A 5 ml syringe serves as the stick ram on a model excavator, and it needs a mount that rocks as the stick turns. The mount sits between two 3 mm plates whose inner faces are 20 mm apart, each with a 4.15 mm round hole on the rocking axis. The syringe stands at right angles to the mount, its centre line 17 mm above that axis so that the barrel clears the boom. Its nozzle is 4.45 mm in diameter at the root, with a flat land 6 mm across behind it, and a tube is pushed on the nozzle from the other side. The ram pushes and pulls with up to 11 N. Nothing limits the mount above the plates. 10,000 a year, assembled by hand without glue.

The mount has to be a hinge and a syringe holder in one. A flat piece of laser-cut 3 mm plywood does both.

A bar 19.5 mm wide fits between the plates with 0.5 mm of play. At its ends, tongues of 2.7 x 3 mm run in the round holes. They measure 4.04 mm across the corners, so they turn in 4.15 mm with little slack, and the mount is trapped when the second plate closes.

The nozzle is pressed into a 4.3 mm hole. The land takes the push, and the tube's swollen end backs up the press fit on a pull. The 17 mm offset bends the plate most across this hole: 11 x 17 = 187 N mm on 12.7 mm of wood gives 9.8 MPa. That is why the head has a radius of 8.5 mm. The neck below is 11 mm wide and runs into the head with 10 mm radii.

The model, in CadQuery:

```python
"""Boom paddle."""

import cadquery as cq

T = 3  # plywood
LEAD_IN = 0.4  # chamfer on the tabs' corners
SIDE_PLAY = 0.5  # between nested plates
TRUNNION = 2.7
BOOM_W = 26
PADDLE_OFFSET, PADDLE_R, PADDLE_NECK, PADDLE_BLEND = 17, 8.5, 11, 10
PADDLE_BAR = 7  # between the side plates
NOZZLE_HOLE = 4.3  # tight on the root of the nozzle


def tab(width, height):
    """A tongue with lead-ins at its corners; it may run through a plate and stand out at both sides."""
    return cq.Workplane("XY").rect(width, height).extrude(T).edges("|Z").chamfer(LEAD_IN)


width = BOOM_W

bar = cq.Workplane("XY").rect(width - 2 * T - SIDE_PLAY, PADDLE_BAR).extrude(T)
neck = cq.Workplane("XY").center(0, PADDLE_OFFSET / 2).rect(PADDLE_NECK, PADDLE_OFFSET).extrude(T)
paddle = cq.Workplane("XY").center(0, PADDLE_OFFSET).circle(PADDLE_R).extrude(T)

# the corners where the neck runs into the round paddle
neck_corners = cq.selectors.BoxSelector(
    (-PADDLE_NECK / 2 - 1, PADDLE_OFFSET - PADDLE_R, 0),
    (PADDLE_NECK / 2 + 1, PADDLE_OFFSET, T),
)

plate = (
    bar.union(tab(width, TRUNNION))
    .union(neck)
    .union(paddle)
    .edges("|Z")
    .edges(neck_corners)
    .fillet(PADDLE_BLEND)
    .faces(">Z")
    .workplane(origin=(0, PADDLE_OFFSET, T))
    .hole(NOZZLE_HOLE)
)

result = plate
```
